- Shields the top wafer in an open cassette from hands and falling dirt.
- Datum: centre of the cassette, at the ledges that carry this part; x to the right, y to the rear.
- It slides in from the rear along a groove in each side wall. The groove floors are at x = ±138.85, and the walls end at y = ±138.
- Four upright M3 screws press on it at x = -135.25, y = ±118 and at x = 135.25, y = -73 and 118. With their heads seated, their tips are 1 mm above the ledge.
- A wire gate swings through this level about x = 137.25, y = -118.5, sweeping a radius of 32.8.
- A sliding lock bar passes upright at y = -87.5 to -74.5 and can reach in to x = -138.65.
- Washed in deionised water. Yearly need: 1,000.

This is a flat shield with no load but its clamps, so I laser cut it from 5052-H32 sheet. The screw tips stop 1 mm above the ledge. Sheet of 2 mm is therefore gripped while the heads are still 1 mm off their seats.

At 277 x 274 it has 0.7 mm of play between the groove floors and stays within the walls' depth.

The front right corner is cut away beyond x = 85 and ahead of y = -81. The gate's sweep reaches x = 104.4 and y = -85.7, so it passes freely, and the clamp at y = -73 still finds metal.

Pushed fully left, a straight edge would reach x = -138.85 and touch the lock bar by 0.2 mm. A shallow scoop, 2 deep with a 40 mm radius, clears it wherever the cover is clamped. The outline's other corners are rounded to 4 mm for handling.

The model, in OpenSCAD:

```openscad
// Cover.

$fn = 96;

COVER_T = 2;
COVER_W = 277;
COVER_D = 274;
COVER_NOTCH = [85, -81];
COVER_R = 4;
SCOOP = 2;  // its edge clears the lock comb wherever it is clamped
SCOOP_R = 40;
LOCK_Y = -81;

module outline() {
    difference() {
        square([COVER_W, COVER_D], center = true);
        translate(COVER_NOTCH - [0, COVER_D])  // the gate swings through here
            square([COVER_W, COVER_D]);
    }
}

module cover() {
    linear_extrude(COVER_T)
        difference() {
            // rounds the outer corners and the notch's inner one
            offset(r = COVER_R) offset(r = -2 * COVER_R) offset(delta = COVER_R)
                outline();
            translate([SCOOP - SCOOP_R - COVER_W / 2, LOCK_Y])
                circle(SCOOP_R, $fn = 192);
        }
}

cover();
```
